Each finger of a powered hand hangs on a housing that also holds its worm drive. Datum: knuckle axle, z up the finger, y toward the back, mm.

- Axle: 3 mm; carries a lever 7.8 wide and a wheel sector of 8.7 tip radius, 7.6 wide.
- Second 3 mm pivot at y 7, z 9.5, for a link with 12.9 between its cheeks; round it a torsion spring, 5.9 across and 7.2 long, one leg held here.
- Worm: axis at y 12.1 along z, 10.6 across. Nose bush 5 outside, flange 6.5 × 1 from z 2.9. Bearing cap M13 × 0.75 with 13.2 pilot, seated at z −18; on it a thrust bearing 12 across, from z −12.2 to −7.7; motor below.
- 2 mm stop pin at y −2.7, z −5.9.
- Palm frame: face at y −2, slot 12.46 wide down to z −28.5, M3 screw at z −20.
- Next finger: 19.6 away at the axle, 18.5 at the cap.
- Loads: 2 kN along the worm toward the motor; 100 N backward at z 71.
- 600 a year.

Worm and axle must keep their 12.1 mm centres under 2 kN, so one block of 7075 holds both. It is milled from both sides, from the front for fork and window and from above for the spring's room, then bored from the motor's end in one line for pilot, thread, worm and bush.

The barrel is 16 mm wide. That leaves 1.4 mm of wall beside the cap's pilot, 1.1 mm where the barrel steps in to the flanks, and about 2.5 mm to the next finger. An 8 mm fork takes the lever between cheeks 4 mm thick, and a deeper window in its floor lets the wheel reach the worm. At the second pivot the housing narrows to 12.4 mm, so that the link's cheeks pass outside; 2.2 mm remains each side for a short bush.

Below the cap only a tongue 5 mm thick goes on into the palm. At its screw hole the backward push gives 100 × 91 / (9.4 × 5² / 6) = 230 MPa, about half of what 7075-T6 bears.

CAD program (FreeCAD, mm):

```python
"""Knuckle housing."""

import math
import FreeCAD as App
import Part
from FreeCAD import Vector

MODULE = 0.8
WORM_PITCH_D = 9
NOSE_BUSH, NOSE_BUSH_Z, REAMER_ROOM = (3, 5, 3.5), 2.9, 0.55  # bore, outside, width
NOSE_FLANGE, NOSE_SEAT_Z = (6.5, 1), 6.7  # the flange takes the thrust at the open stop
WORM_ROOM_D, WORM_ROOM_Z, WINDOW_FLOOR = 11, 0, 3.7
CAP_THREAD, CAP_PITCH, CAP_TAPPED_Z, CAP_Z = 13, 0.75, -10.5, -18
CAP_PILOT = (13.2, 1)
FINGER_TEETH = 19
HUB_R = 5
FINGER_SECTOR = (-4.5, 4.5)
FINGER_CENTRES = (MODULE * FINGER_TEETH + WORM_PITCH_D) / 2
BARREL_W, BARREL_FRONT = 16, 4.5
STOP_R, OVERRUN = 6.5, 2  # the sector's end meets a pin so many degrees past open
PIN_D = 3
PIN_HEAD_D = 4.5
BUSH_D = 4
DOWEL_D = 2
KNUCKLE_W = 16
HOUSING_W = 12.4
BARREL_TOP = 4.5
FORK_GAP = 8
FORK_FLOOR = 4.4
TONGUE_Y, TONGUE_Z, TONGUE_SCREW_Z = (-2, 3), -26, -20
FRAME_PIVOT, SPRING_FLOOR, DOME_R, DOME_ARC = (7, 9.5), 6.5, 3, 140
LEVER_L = 37
LEVER_TILT = 11
CRANK_L = 10.5
CRANK_TILT = 88
HOUSING_SLOTS = ((FORK_GAP, -13, 18, FORK_FLOOR, 1.7), (FORK_GAP, -8.8, 18, FINGER_CENTRES - WINDOW_FLOOR, 1.7))
EAR_EDGE_R = 1.5
FINGER_RANGE = (-18, 72)
SPRING_WIRE, SPRING_R, SPRING_TURNS, SPRING_PITCH, SPRING_LEGS, SPRING_HOLE = 0.7, 2.6, 9, 0.72, (4.7, 11), (0.8, 2)


def lean(length, angle, start=(0, 0)):
    """The (y, z) that lies at a length from start, leaning from z toward -y."""
    return start[0] - length * math.sin(math.radians(angle)), start[1] + length * math.cos(math.radians(angle))


def polar(radius, angle):
    return radius * math.cos(math.radians(angle)), radius * math.sin(math.radians(angle))


def rounded(corners, closing=None):
    """A face through corners (x, y, z, radius), closed by a line or by the given edges."""
    points = [Vector(x, y, z) for x, y, z, _ in corners]
    count = len(points)
    bends = []  # start, middle and end of each corner
    for i, point in enumerate(points):
        radius = corners[i][3]
        if radius:
            before = (points[i - 1] - point).normalize()
            after = (points[(i + 1) % count] - point).normalize()
            half = before.getAngle(after) / 2
            inward = (before + after).normalize()
            reach = radius / math.tan(half)
            bends.append((point + before * reach, point + inward * (radius / math.sin(half) - radius), point + after * reach))
        else:
            bends.append((point, point, point))
    edges = []
    for i, (start, middle, end) in enumerate(bends):
        if corners[i][3]:
            edges.append(Part.Arc(start, middle, end).toShape())
        if i < count - 1 or closing is None:
            edges.append(Part.LineSegment(end, bends[(i + 1) % count][0]).toShape())
    return Part.Face(Part.Wire(edges + (closing or [])))


def turned(profile, at=(0, 0, 0), way=(0, 0, 1)):
    """The solid of a profile (radius, depth) about an axis."""
    points = [Vector(r, 0, z) for r, z in profile]
    solid = Part.Face(Part.makePolygon(points + points[:1])).revolve(Vector(0, 0, 0), Vector(0, 0, 1), 360)
    solid.Placement = App.Placement(Vector(*at), App.Rotation(Vector(0, 0, 1), Vector(*way)))
    return solid


def bore(at, way, *steps, sink=0, point=180):
    """A hole to cut in steps (diameter, depth) from its mouth, with a 90 degree countersink and the angle of the drill's point."""
    first = steps[0][0]
    profile, depth = [(0, 0)] + ([(sink / 2, 0)] if sink else []), max(sink - first, 0) / 2
    for d, end in steps:
        profile, depth = profile + [(d / 2, depth), (d / 2, end)], end
    return turned(profile + [(0, depth + steps[-1][0] / 2 * math.tan(math.radians(90 - point / 2)))], at, way)


MIDDLE_PIVOT = lean(LEVER_L, LEVER_TILT)
LINK_PIVOT = lean(CRANK_L, CRANK_TILT, MIDDLE_PIVOT)
FRAME_TILT = math.degrees(math.atan2(FRAME_PIVOT[0] - LINK_PIVOT[0], LINK_PIVOT[1] - FRAME_PIVOT[1]))
FRAME_BACK = 11.2
FRAME_WALL = 1.6
FINGER_STOP = polar(STOP_R, FINGER_SECTOR[0] * 360 / FINGER_TEETH + FINGER_RANGE[0] - OVERRUN - math.degrees(math.asin(DOWEL_D / 2 / STOP_R)))


def worm_bore(at, way):
    """The cap's pilot and thread, rooms for thrust bearing and worm, and the bush's seat, from the housing's end face."""
    seat = NOSE_SEAT_Z - CAP_Z
    return bore(at, way, (CAP_PILOT[0], CAP_PILOT[1] + 0.3), (CAP_THREAD, CAP_TAPPED_Z - CAP_Z), (CAP_THREAD - CAP_PITCH, WORM_ROOM_Z - CAP_Z),
                (WORM_ROOM_D, NOSE_BUSH_Z + NOSE_FLANGE[1] - CAP_Z), (NOSE_BUSH[1], seat), (NOSE_BUSH[1] - 0.2, seat + REAMER_ROOM))


def barrel_outline(z):
    """The housing seen along its worm: flat flanks, and a wider barrel with a round back toward +y."""
    flank, barrel = HOUSING_W / 2, BARREL_W / 2
    half = [(flank, -30, 0), (flank, -BARREL_FRONT, 0), (barrel, -BARREL_FRONT, 0), (barrel, barrel, barrel - 0.02)]
    outline = half + [(-x, y, r) for x, y, r in half[::-1]]
    return rounded([(x, FINGER_CENTRES + y, z, r) for x, y, r in outline])


def pin_hole(y, z, width):
    """A fitted hole across a fork, countersunk for the pin's head."""
    return bore((-width / 2, y, z), (1, 0, 0), (PIN_D, width), sink=PIN_HEAD_D)


def bush_seat(y, z, width, size=BUSH_D):
    return [bore((side * width / 2, y, z), (-side, 0, 0), (size, width / 2), sink=size + 0.4) for side in (-1, 1)]


def ears():
    """The two round cheeks of a knuckle."""
    barrel = Part.makeCylinder(HUB_R, KNUCKLE_W, Vector(-KNUCKLE_W / 2, 0, 0), Vector(1, 0, 0))
    return barrel.makeFillet(EAR_EDGE_R, [e for e in barrel.Edges if isinstance(e.Curve, Part.Circle)])


def slot(width, z0, z1, floor, radius, depth):
    """A slot milled along y, from its floor outward by a signed depth."""
    outline = [(-width / 2, z0), (width / 2, z0), (width / 2, z1), (-width / 2, z1)]
    return rounded([(x, floor, z, radius) for x, z in outline]).extrude(Vector(0, depth, 0))


def spring_hole():
    """Where the return spring's short leg stands in the housing."""
    roof = (FRAME_BACK - FRAME_WALL - 0.35 * SPRING_WIRE) / math.hypot(SPRING_R, SPRING_LEGS[1])
    end = FRAME_TILT + math.degrees(math.acos(roof) - math.atan(SPRING_LEGS[1] / SPRING_R))
    wound = 360 * SPRING_TURNS + end
    height = SPRING_PITCH * wound / 360
    return -height / 2 - 0.1, FRAME_PIVOT[0] + SPRING_R, SPRING_FLOOR


def housing_side():
    """The housing seen from its side, with a cutter's radius between the hub and the fork."""
    back, (pivot_y, pivot_z) = FINGER_CENTRES + BARREL_W / 2 - 0.02, FRAME_PIVOT
    blend = 3.2
    top, foot = Vector(0, pivot_y - 3, pivot_z + 3.5), Vector(0, 2.6, 2)
    along = (top - foot).normalize()
    across = Vector(0, -along.z, along.y)
    offset = foot.dot(across) + blend
    centre = across * offset + along * math.sqrt((HUB_R + blend) ** 2 - offset ** 2)
    on_fork = centre - across * blend
    on_hub = centre * (HUB_R / (HUB_R + blend))
    middle = centre + ((on_fork - centre) + (on_hub - centre)).normalize() * blend
    front = 0.1 - HUB_R
    hub_end = Vector(0, front, -math.sqrt(HUB_R ** 2 - front ** 2))
    corners = [(hub_end.y, hub_end.z, 0), (front, -6.9, 2), (TONGUE_Y[0], -8.8, 3.2),
               (TONGUE_Y[0], TONGUE_Z, 0.5), (TONGUE_Y[1], TONGUE_Z, 0.5), (TONGUE_Y[1], CAP_Z, 0), (back, CAP_Z, 0), (back, SPRING_FLOOR, 0),
               (pivot_y + 3.6, SPRING_FLOOR, 3.2), (pivot_y + 3.6, pivot_z + 3.5, 3.2), (top.y, top.z, 3.4), (on_fork.y, on_fork.z, 0)]
    return rounded([(-KNUCKLE_W / 2, y, z, r) for y, z, r in corners],
                   [edge.translated(Vector(-KNUCKLE_W / 2, 0, 0)) for edge in (
                       Part.Arc(on_fork, middle, on_hub).toShape(),
                       Part.Arc(on_hub, Vector(0, *polar(HUB_R, 135)), hub_end).toShape())])


def dome():
    """What is cut away around the barrel's domed end."""
    r, z = BARREL_W / 2 - DOME_R, SPRING_FLOOR - DOME_R
    radius, size = DOME_R + 0.02, DOME_R + 1
    x45, z45 = polar(radius, 45)
    start, end = Vector(r + radius, 0, z), Vector(r, 0, z + radius)
    lines = Part.makePolygon([start, Vector(r + size, 0, z), Vector(r + size, 0, z + size), Vector(r, 0, z + size), end])
    arc = Part.Arc(end, Vector(r + x45, 0, z + z45), start).toShape()
    profile = Part.Face(Part.Wire(lines.Edges + [arc]))
    profile.rotate(Vector(0, 0, 0), Vector(0, 0, 1), 90 - DOME_ARC / 2)
    profile.translate(Vector(0, FINGER_CENTRES, 0))
    return profile.revolve(Vector(0, FINGER_CENTRES, 0), Vector(0, 0, 1), DOME_ARC)


housing = housing_side().extrude(Vector(KNUCKLE_W, 0, 0))
housing = housing.common(barrel_outline(-30).extrude(Vector(0, 0, 60)))
for x in (-HOUSING_W / 2 - 2, HOUSING_W / 2):  # the link's cheeks pass here
    housing = housing.cut(Part.makeBox(2, 20, 10, Vector(x, FINGER_CENTRES - 10, BARREL_TOP)))
housing = housing.cut(dome())
housing = housing.fuse(ears()).removeSplitter()

cuts = [slot(*size, -14) for size in HOUSING_SLOTS]
cuts.append(Part.makeBox(FORK_GAP, 20, 10, Vector(-FORK_GAP / 2, FINGER_CENTRES - 10, SPRING_FLOOR)))  # room for the return spring
cuts.append(bore(spring_hole(), (0, 0, -1), SPRING_HOLE, point=140))
cuts.append(worm_bore((0, FINGER_CENTRES, CAP_Z), (0, 0, 1)))
cuts.append(pin_hole(0, 0, KNUCKLE_W))
cuts.extend(bush_seat(*FRAME_PIVOT, HOUSING_W))
cuts.append(bore((HOUSING_W / 2, *FINGER_STOP), (-1, 0, 0), (DOWEL_D, HOUSING_W)))
cuts.append(bore((0, TONGUE_Y[0], TONGUE_SCREW_Z), (0, 1, 0), (3, TONGUE_Y[1] - TONGUE_Y[0])))
for tool in cuts:
    housing = housing.cut(tool)

result = housing.removeSplitter()
Part.show(result)
```
